- Job: a bottom roller that carries a small tracked robot on the inside of its rubber track. 240 a year.
- The fixed axle's centre lies 45 mm above the belt's running surface. The axle is 25 mm in diameter between its bearings.
- Two 6204 bearings (47 mm outside, 14 mm wide) have their inner faces 40 mm either side of the track's middle. Outside each sits a 47 x 7 mm shaft seal.
- Two rows of guide lugs stand 18.5 mm up from the belt and reach 29 mm either side of the middle. They pass under the roller and keep the track on it.
- The beam's walls are 134 mm apart.
- Load: normally 0.6 kN; up to 1.8 kN when one roller carries a whole side.
- Runs submerged in grit, at walking pace or slower, with the hub full of grease.

Two rims run on the belt and a waist between them lets the guide lugs through. The axle's height fixes the rims at 90 mm. The waist is 62 mm wide and 46 mm across, so it sits 22 mm below the rims and clears the 18.5 mm lugs by 3.5 mm.

Each rim is 25 mm wide and centred 43.5 mm from the middle, almost over its bearing at 47 mm. Load therefore passes nearly straight through, and the waist can be a 4 mm wall round the 38 mm grease space.

I turn it from C45 bar and paint it; a round part with two stepped bores needs no casting pattern. The bearing seats are 46.98 mm, a light press, because the outer rings turn under a load that stands still. Each is 22 mm deep and holds bearing and seal. At 124 mm overall the roller leaves 5 mm to each beam wall.

CAD program (FreeCAD, mm):

```python
"""Roller."""

import FreeCAD as App
import Part
from FreeCAD import Vector

BEARINGS = {6204: (20, 47, 14, 28.6)}  # bore, outside, width, inner ring
WHEEL_SEAT = BEARINGS[6204][1] - 0.02
ROLLER_R = 45
ROLLER_W = 124
ROLLER_SEAT = 40
ROLLER_WAIST = (46, 62)
ROLLER_HUB = 58
ROLLER_TREAD = 25
WHEEL_BORE = 38


def outline(*points):
    return Part.Face(Part.makePolygon([*points, points[0]]))


def stepped(start, outside, inside, edge=0.5):
    """Half section of a round piece about Z. outside, inside: (diameter, as far as z); outer corners are chamfered by edge."""
    def wall(steps):
        starts = [start] + [z for _, z in steps]
        return [Vector(d / 2, 0, z) for (d, end), begin in zip(steps, starts) for z in (begin, end)]

    corners, points = wall(outside) + wall(inside)[::-1], []
    for a, b, c in zip(corners[-1:] + corners, corners, corners[1:] + corners[:1]):
        broken = (b - a).cross(c - b).y < 0 and min((b - a).Length, (c - b).Length) > 2 * edge
        points += [b + (a - b).normalize() * edge, b + (c - b).normalize() * edge] if broken else [b]
    return outline(*points)


def make_roller():
    (waist, gap), half, seat = ROLLER_WAIST, ROLLER_W / 2, WHEEL_SEAT
    rim = gap / 2 + ROLLER_TREAD
    section = stepped(
        -half,
        [(ROLLER_HUB, -rim), (2 * ROLLER_R, -gap / 2), (waist, gap / 2), (2 * ROLLER_R, rim), (ROLLER_HUB, half)],
        [(seat, -ROLLER_SEAT), (WHEEL_BORE, ROLLER_SEAT), (seat, half)],
        edge=1,
    )
    return section.revolve(Vector(0, 0, 0), Vector(0, 0, 1), 360)


result = make_roller()
Part.show(result)
```
